A chromed 16 mm piston rod leaves its pneumatic cylinder through an aluminium head and needs a guide there. The head has a 24 mm bore, 20 mm deep from its front face, and a rod seal 5 mm high sits at the bottom of it. The same part must centre the cylinder on the drive housing, which meets the head's front face and has a recess 28.1 mm in diameter and 2.1 mm deep on the rod's axis. The rod moves at 70 mm/s, up to 30 double strokes a minute. The linkage has its own guides, so side load is small. The drive is greased once, at assembly. 200 are needed each year.

One turned piece of phosphor bronze does both jobs. Bronze runs on chrome with little grease, and turning guide and locating flange in one setting keeps them concentric.

The body is 14 mm long. With the 5 mm seal behind it, 1 mm of the 20 mm bore stays free, so the bush never squeezes the seal. It is pressed in with 0.04 mm of grip, and a 0.5 mm lead starts it straight.

The bore is 16.1 mm. The press fit can close it by about 0.04 mm, which still leaves roughly 0.06 mm of running play. The flange is 28 mm across and 2 mm thick, so it locates in the housing's recess and stays 0.1 mm off its floor. That way the head's face seats first. Chamfers of 0.4 mm ease the flange into the recess and the rod into the bore.

The model, in build123d:

```python
"""Rod bush. Its flange stands on z = 0 and centres the cylinder on the housing."""

from functools import cache
from build123d import *

LEAD_IN = 0.4
ROD_D = 16
GLAND_D = 24
BUSH_L = 14
BUSH_FLANGE = 28
BUSH_FLANGE_T = 2
BUSH_PLAY = 0.1
BUSH_GRIP = 0.04


@cache
def turned(*profile):
    """A solid of revolution about Z from (diameter, z) corners."""
    with BuildPart(mode=Mode.PRIVATE) as part:
        with BuildSketch(Plane.XZ):
            with BuildLine():
                Polyline([(d / 2, z) for d, z in profile], close=True)
            make_face()
        revolve(axis=Axis.Z)
    return part.part


seat, bore = GLAND_D + BUSH_GRIP, ROD_D + BUSH_PLAY
with BuildPart() as bush:
    add(turned((bore, -BUSH_L), (seat - 1, -BUSH_L), (seat, 0.5 - BUSH_L), (seat, 0), (BUSH_FLANGE, 0), (BUSH_FLANGE, BUSH_FLANGE_T - LEAD_IN),
               (BUSH_FLANGE - 2 * LEAD_IN, BUSH_FLANGE_T), (bore + 2 * LEAD_IN, BUSH_FLANGE_T), (bore, BUSH_FLANGE_T - LEAD_IN)))

result = bush.part
```
